The right-hand auger of a snow blower carries four of these ribbons, 800 a year, which break crusted snow and move it toward the middle at 120 rpm. Each spans half a turn between two 4 mm arms that stand 155 mm apart along the shaft and are welded to its ends; the arms' tips take up 6 degrees on either side of their own centre line. The housing's inside lies 193 mm from the axis and the ground 180 mm, and the auger's shear bolt parts at 60 N m.

The ribbon is a screw surface, which a brake can't bend. With 800 a year of this hand, a simple press tool pays: a blank is laser cut, pressed to its pitch and trimmed.

It runs from 120 to 165 mm radius, so its edge passes 15 mm above the ground and 28 mm from the housing. It covers 168 degrees and rises 155 mm, as the arms fill the other 12. Seven teeth, 12 mm deep, are there to bite into crust that a smooth edge would ride over. Each ribbon is welded in with the end at z = 0 toward the middle, so that their steep faces lead and their long ramps trail. End for end it would fit the arms just as well and still move snow toward the middle, but the ramps would then lead and ride over the crust too.

The teeth leave a 33 × 3 mm section. If the whole 60 N m falls on one ribbon's edge, that is 364 N round the axis, of which the ribbon's slope puts 111 N across its face. Treated as a straight strip 446 mm long, clamped at both arms, it is bent by 111 × 446 / 8 = 6.2 N m, or 125 MPa. The curve adds twist, so I use S355 and keep it at 3 mm. A lump wedged against the flat face pushes harder: without friction, up to 364 / sin 17.8° = 1190 N before the bolt parts, or 1340 MPa by the same sum. That is far beyond the 355 MPa at which S355 yields, so the bolt doesn't save the ribbon from being bent. How hard real lumps push is still to be tested, before the press tool fixes the thickness.

CAD program (build123d, mm):

```python
"""Right flight."""

import math
from build123d import *

AUGER_R = 165
RIBBON_W = 45
FLIGHT_T = 3
FLIGHT_TEETH = 7
ARM_ANGLE = 6
HALF_PITCH = 155
CUT = Mode.SUBTRACT


def sin(angle):
    return math.sin(math.radians(angle))


def cos(angle):
    return math.cos(math.radians(angle))


def polar(radius, angle, centre=(0, 0)):
    return (centre[0] + radius * cos(angle), centre[1] + radius * sin(angle))


def contour(corners, inset=0, closed=True):
    """Straights and arcs through corners (x, y) or (x, y, radius), moved to the left by inset."""
    points, spots = [Vector(*c[:2]) for c in corners], []
    ways = [(b - a).normalized() for a, b in zip(points, points[1:] + points[:1])]
    for k, (point, corner) in enumerate(zip(points, corners)):
        come = ways[k - 1] if closed or k else ways[0]
        go = ways[k] if closed or k < len(points) - 1 else come
        half = math.atan2(come.cross(go).Z, come.dot(go)) / 2
        left, hand = Vector(0, 0, 1).cross(come + go).normalized(), math.copysign(1, half)
        point += left * (inset / math.cos(half))
        if len(corner) > 2:
            radius = corner[2] - inset * hand
            reach = radius * math.tan(abs(half))
            spots.append((point - come * reach, point + left * (hand * radius * (1 / math.cos(half) - 1)), point + go * reach))
        else:
            spots.append((point,))
    edges = []
    for k, spot in enumerate(spots):
        if len(spot) == 3:
            edges.append(Edge.make_three_point_arc(*spot))
        if closed or k < len(spots) - 1:
            edges.append(Edge.make_line(spot[-1], spots[(k + 1) % len(spots)][0]))
    return edges


def outline(corners, inset=0):
    """The face inside the corners, shrunk by inset."""
    area = sum(a[0] * b[1] - b[0] * a[1] for a, b in zip(corners, corners[1:] + corners[:1]))
    return Face(Wire(contour(corners if area > 0 else corners[::-1], inset)))


FLIGHT_SPAN = 180 - 2 * ARM_ANGLE
FLIGHT_RISE = FLIGHT_T * math.hypot(1, HALF_PITCH / math.radians(FLIGHT_SPAN) / (AUGER_R - RIBBON_W / 2))  # its thickness along the axis


def helicoid(hand, radii, heights, over=0):
    """A screw surface of the auger's pitch, between two radii and two heights; over runs it on past both ends."""
    lead, start = HALF_PITCH * 360 / FLIGHT_SPAN, ARM_ANGLE - over
    section = Plane.XZ * outline([(radii[0], heights[0]), (radii[1], heights[0]), (radii[1], heights[1]), (radii[0], heights[1])])
    ribbon = Solid.sweep(section, Edge.make_helix(lead, lead * (FLIGHT_SPAN + 2 * over) / 360, AUGER_R, lefthand=hand < 0), is_frenet=True)
    return ribbon.rotate(Axis.Z, hand * start).translate((0, 0, -lead * over / 360))


hand = -1

step = FLIGHT_SPAN / FLIGHT_TEETH
with BuildPart() as ribbon:
    add(helicoid(hand, (AUGER_R - RIBBON_W, AUGER_R), (-FLIGHT_RISE / 2, FLIGHT_RISE / 2)))
    for k in range(FLIGHT_TEETH):
        face = (ARM_ANGLE + step * (k + 0.2)) * hand  # the steep face, which leads when z = 0 lies toward the middle
        extrude(Plane.XY.offset(-10) * outline([polar(AUGER_R + 2, face), (*polar(AUGER_R - 13, face), 3), polar(AUGER_R + 2, face + hand * step * 0.62)]), HALF_PITCH + 20, mode=CUT)

result = ribbon.part
```
